On the thumb side of a left prosthetic hand, one plate carries an end of the finger shaft and an end of the thumb pin, and ties both to the frame. Coordinates are x toward the palm and z toward the fingertips, from the middle wrist contact, in mm.

- Finger shaft at (-21, 94.5), in a plastic bush 8 mm outside; about 250 N.
- Thumb pin, 6 mm, pressed in at (26, 72); about 220 N.
- The frame's flat side lies behind it from x = -16 to 5.5, with an M3 thread at (-8, 54.5) and an M5 thread at (-2.5, 34.5) for a screw with a 10 mm washer.
- Two 2 mm dowels stand 1.5 mm out of the frame at (-11, 27) and (-5, 63). They must not show outside.
- An M2.5 screw goes in at (-22, 83); it can hold a glove's liner.
- Sweat and splashes; 200 a year.

Two pivots 52 mm apart have to stay parallel and in place, and all else is flat. A 3 mm sheet of aluminium 6061-T6, laser-cut and anodised, does that without a mould or a milled blank. The pivot holes are reamed and the dowel holes drilled in one jig, because a laser edge is no seat for a bush or a press fit.

The outline is a narrow foot on the frame that widens into an arm toward the thumb. About 3.5 mm of metal surrounds the thumb pin, and at least 2 mm the finger bush. The 250 N on the bush presses on 8 × 3 mm, which is 10 MPa.

The dowel holes are blind, 1.8 mm deep from the inner face, so 1.2 mm of metal hides the pins. The M2.5 thread is cut in the plate itself. The M5 screw passes through an upright slot of 5.5 × 21 mm.

The model, in build123d:

```python
"""Left near plate. x is the brief's x and y its z; z = 0 is the middle of the thickness, and the inner face lies at z = -1.5."""

from build123d import *

CLEARANCE = {2: 2.2, 2.5: 2.7, 3: 3.2}  # ISO 273 fine
PIVOT_BUSH = (6, 8, 4, 12, 1)
BUSH_BORE = PIVOT_BUSH[0]
BUSH_D = PIVOT_BUSH[1]
DOWEL_D = 2
SLIP = 0.05
FINGER_AXIS, THUMB_AXIS = (-21, 94.5), (26, 72)
PLATE_T = 3
NEAR_PLATE = [(-16, 22, 1.5), (8, 22, 1.5), (8, 65.5, 1.5), (38, 65.5, 6.5), (19, 95, 4), (-27, 102, 6), (-27, 81, 9), (-16, 75, 1.5)]  # x, z, corner radius
COLLAR_SCREW, SLOT_W, SLOT_L = (-2.5, 34.5), 5.5, 21
PLATE_SCREW, KNUCKLE_SCREW = (-8, 54.5), (-22, 83)  # the tip of the second can hold a glove's liner
NEAR_DOWELS = [(-11, 27), (-5, 63)]
NEAR_DOWEL_HOLE = 1.8
DOWN = (Align.CENTER, Align.CENTER, Align.MAX)


def rounded(corners):
    """A face from corners (x, y, radius)."""
    with BuildSketch(mode=Mode.PRIVATE) as sketch:
        with BuildLine():
            Polyline([c[:2] for c in corners], close=True)
        make_face()
        for x, y, r in corners:
            if r:
                fillet(sketch.vertices().sort_by_distance((x, y, 0))[0], r)
    return sketch.sketch_local


def on_face(axis, level, way, spots):
    """Places on the face at that level which looks along way * axis; spots are the other two coordinates."""
    k = "xyz".index(axis)
    return [Plane(origin=(*s[:k], level, *s[k:]), z_dir=[way * (i == k) for i in range(3)]).location for s in spots]


side = 1

with BuildPart() as plate:
    extrude(rounded(NEAR_PLATE), PLATE_T / 2, both=True)
    with BuildSketch():
        with Locations(FINGER_AXIS):
            Circle(BUSH_D / 2)
        with Locations(THUMB_AXIS):
            Circle(BUSH_BORE / 2)
        with Locations(PLATE_SCREW):
            Circle(CLEARANCE[3] / 2)
        with Locations(KNUCKLE_SCREW):
            Circle(2.5 / 2)  # M2.5
        with Locations(COLLAR_SCREW):
            SlotOverall(SLOT_L, SLOT_W, rotation=90)
    extrude(amount=PLATE_T, both=True, mode=Mode.SUBTRACT)
    with Locations(*on_face("z", -PLATE_T / 2, -1, NEAR_DOWELS)):
        Cylinder((DOWEL_D + SLIP) / 2, NEAR_DOWEL_HOLE, align=DOWN, mode=Mode.SUBTRACT)
    if side < 0:
        mirror(about=Plane.XY, mode=Mode.REPLACE)

result = plate.part
```
